The last pinion in a servo's gear train drives the output gear and is itself turned by a wheel fixed on top of it. Heights start at the pinion's lower end.

The output gear has 28 teeth, module 0.5, shift -0.4, and stands 10.75 mm away at heights 0 to 3.0. The driving wheel is steel, 2.2 mm thick, with a 6.00 mm bore and 12.7 mm across its tooth roots; it sits at 3.2 to 5.4. A fixed bronze face lies at 5.5. A neighbouring cup, 8.8 mm across, turns 9 mm away, up to height 3.0. The pinion turns on a fixed 2 mm steel pin, through a separate bronze bush pressed into it.

At stall it passes 0.73 N m from wheel to teeth. The smallest bore we can grind is 3 mm. Volume: 3,000 a year.

Centres of 10.75 mm at module 0.5 leave 15 teeth. I shift them outward by 0.4 modules to match the output gear; the tips are then 8.9 mm across and clear the cup by 0.15 mm.

Tooth load at stall calls for a hard flank, so it is 16MnCr5, turned, hobbed and case-hardened. Hardening moves the bore, and the bore must be true to the teeth, so it is ground afterwards at 3 mm, the smallest we can do. The bush fills the rest.

The wheel sits on a plain ground stub, 6.025 mm across. That press makes about 270 MPa, so with friction of 0.12 it holds 0.12 x 270 MPa x 39.6 mm² x 3 mm = 3.8 N m, five times the load. No key is needed. A 0.15 mm chamfer leads the wheel on. The total length of 5.45 mm leaves 0.05 mm to the face above.

CAD program (CadQuery, mm):

```python
"""Top pinion. Pressed into the top wheel, its ground stub holds five times the 0.73 N m that it passes at stall."""

import math
import cadquery as cq

DECK_Z = 14.9
FACE_GAP = 0.2
LEAD_IN = 0.15
PRESSURE_ANGLE, THINNING = 20, 0.02  # a tooth is thinned by this share of its module, and a mesh has both gears' thinning as backlash
MODULE, TEETH, SHIFT = 0.5, 15, 0.4
REAR_WHEEL_T = 1
OUTPUT_GEAR_T = 3
TOP_PRESS = 0.025
END_PLAY = 0.05
BUSH_D = 3  # the smallest bore that can be ground
THRUST_H = 0.1
TOP_STUB_D = 6
UPPER_BEARING_Z = 21.9

PITCH_R = MODULE * TEETH / 2
TIP_R = PITCH_R + MODULE * (1 + SHIFT)
ROOT_R = PITCH_R - MODULE * (1.25 - SHIFT)


def polar(r, degrees):
    return r * math.cos(math.radians(degrees)), r * math.sin(math.radians(degrees))


REAR_WHEEL_Z = DECK_Z + FACE_GAP
OUTPUT_GEAR_Z = REAR_WHEEL_Z + REAR_WHEEL_T + FACE_GAP
OUTPUT_GEAR_TOP = OUTPUT_GEAR_Z + OUTPUT_GEAR_T
TOP_WHEEL_Z = OUTPUT_GEAR_TOP + FACE_GAP
CEILING_Z = UPPER_BEARING_Z
INSERT_Z = CEILING_Z - THRUST_H
GEAR_TOP = INSERT_Z - END_PLAY


def half_tooth(r):
    """Half the angle that an involute tooth takes up at radius r."""
    pressure = math.radians(PRESSURE_ANGLE)
    at_r = math.acos(min(PITCH_R * math.cos(pressure) / r, 1))
    thickness = MODULE * (math.pi / 2 + 2 * SHIFT * math.tan(pressure) - THINNING)
    return math.degrees(thickness / (2 * PITCH_R) + math.tan(pressure) - pressure - math.tan(at_r) + at_r)


def toothed_outline():
    """Involute teeth, the first on +X, each flank in two arcs."""
    foot = PITCH_R * math.cos(math.radians(PRESSURE_ANGLE))
    radii, pitch = [foot + (TIP_R - foot) * (k / 4) ** 1.5 for k in range(5)], 360 / TEETH
    outline = cq.Workplane("XY").moveTo(*polar(ROOT_R, -half_tooth(ROOT_R)))
    for k in range(TEETH):
        rising, falling = [[polar(r, k * pitch + side * half_tooth(r)) for r in (ROOT_R, *radii)] for side in (-1, 1)]
        outline = (
            outline.lineTo(*rising[1])
            .threePointArc(rising[2], rising[3])
            .threePointArc(rising[4], rising[5])
            .threePointArc(polar(TIP_R, k * pitch), falling[5])
            .threePointArc(falling[4], falling[3])
            .threePointArc(falling[2], falling[1])
            .lineTo(*falling[0])
            .threePointArc(polar(ROOT_R, (k + 0.5) * pitch), polar(ROOT_R, (k + 1) * pitch - half_tooth(ROOT_R)))
        )
    return outline.close()


length = GEAR_TOP - OUTPUT_GEAR_Z
stub = (
    cq.Workplane("XY")
    .circle((TOP_STUB_D + TOP_PRESS) / 2)
    .extrude(length)
    .faces(">Z")
    .edges()
    .chamfer(LEAD_IN)
)
pinion = (
    toothed_outline()
    .extrude(TOP_WHEEL_Z - OUTPUT_GEAR_Z)
    .union(stub)
    .faces(">Z")
    .workplane(origin=(0, 0, 0))
    .hole(BUSH_D)
)

result = pinion
```
